Between a gearmotor's pinion and a welding table's main gear there is a gap to bridge. Design the gear that does it; we build 200 machines a year with one each.

All three axes lie in one line. The main gear has 84 teeth and is 134 mm away; the pinion has 22 and is 72 mm away. Both are module 2 with a 20 degree pressure angle. Heights are above the deck plate: the main gear's teeth run from 6 to 21 mm, and a sheet guard starts at 25 mm.

The gear turns on a ball bearing 15 x 35 x 11, which stands from 7 to 18 mm on a fixed pin. Peak tooth force is up to 1000 N at each mesh, in both directions, below 20 rpm. The teeth run in grease.

Both centre distances give a 100 mm pitch circle, so the gear has 50 teeth. An idler's teeth are pushed on one flank by the pinion and on the other by the main gear, so they bend both ways every turn. Bending stress at peak is about 1000 / (15 x 2 x 0.41) = 81 MPa, which 42CrMo4 bears well even when it reverses.

The blank is turned with bearing seat and circlip groove in one chucking, so that the teeth hobbed on it run true to the bearing.

It is 17 mm wide, from 5 to 22 mm above the deck. That stands 1 mm past the main gear on both sides, so small height errors don't narrow the contact.

The outer ring turns with the gear and is therefore pressed in, 0.02 mm tight. A 2 mm lip holds it below and a circlip above.

CAD program (CadQuery, mm):

```python
"""Idler gear. Its axis is Z, and z = 0 lies 11 mm above the deck plate."""

import math
import cadquery as cq

EDGE = 0.5  # lead-in chamfer
TIGHT = 0.02  # on a shaft that is pressed in (m6), and off the seat of the idler bearing's outer ring (N7)
BORE_CLIPS = {35: (1.5, 37, 1.6, 5.4, 3.4, 6.8), 55: (2, 58, 2.15, 6.8, 5, 11)}  # DIN 472: thickness, groove, its width, lug, back, gap
MODULE, BACKLASH = 2, 0.1
IDLER_TEETH = 50
GEAR_FOOT = -5
GEAR_W = 15
OVERLAP = 1  # idler and pinion stand out on both sides of the table gear
IDLER_BEARING, IDLER_LIP, IDLER_THROUGH = (15, 35, 11), 2, 30  # 6202


def polar(r, angle):
    return r * math.cos(math.radians(angle)), r * math.sin(math.radians(angle))


IDLER_FOOT, IDLER_TOP = GEAR_FOOT - OVERLAP, GEAR_FOOT + GEAR_W + OVERLAP
IDLER_SEAT = IDLER_FOOT + IDLER_LIP
IDLER_CLIPS = IDLER_SEAT + IDLER_BEARING[2]
THROUGH_R, SEAT_R = IDLER_THROUGH / 2, (IDLER_BEARING[1] - TIGHT) / 2
IDLER_INSIDE = [
    (0, IDLER_FOOT),
    (THROUGH_R + EDGE, IDLER_FOOT),
    (THROUGH_R, IDLER_FOOT + EDGE),
    (THROUGH_R, IDLER_SEAT - EDGE),
    (THROUGH_R + EDGE, IDLER_SEAT),
    (SEAT_R, IDLER_SEAT),
    (SEAT_R, IDLER_TOP - EDGE),
    (SEAT_R + EDGE, IDLER_TOP),
    (0, IDLER_TOP),
]


def gear_outline(teeth, z):
    """Involute teeth of 20 degrees, one of them on +x, with a round root between them."""
    pitch, pressure = MODULE * teeth / 2, math.radians(20)
    base, tip, root = pitch * math.cos(pressure), pitch + MODULE, pitch - 1.25 * MODULE
    involute = lambda a: math.tan(a) - a
    half = lambda r: math.degrees((math.pi * MODULE / 2 - BACKLASH) / (2 * pitch) + involute(pressure) - involute(math.acos(min(1, base / r))))
    low, step = max(base, pitch - 0.95 * MODULE), 360 / teeth
    middle = (low + tip) / 2
    outline = cq.Workplane("XY", origin=(0, 0, z)).moveTo(*polar(tip, half(tip)))
    for k in range(teeth):
        this, following = k * step, (k + 1) * step
        outline = (
            outline
            .threePointArc(polar(middle, this + half(middle)), polar(low, this + half(low)))
            .threePointArc(polar(root, this + step / 2), polar(low, following - half(low)))
            .threePointArc(polar(middle, following - half(middle)), polar(tip, following - half(tip)))
            .threePointArc(polar(tip, following), polar(tip, following + half(tip)))
        )
    return outline.close()


bore = cq.Workplane("XZ").polyline(IDLER_INSIDE).close().revolve(360, (0, 0, 0), (0, 1, 0))
groove = (
    cq.Workplane("XY", origin=(0, 0, IDLER_CLIPS))
    .circle(BORE_CLIPS[35][1] / 2)
    .extrude(BORE_CLIPS[35][2])
)

result = gear_outline(IDLER_TEETH, IDLER_FOOT).extrude(IDLER_TOP - IDLER_FOOT).cut(bore).cut(groove)
```
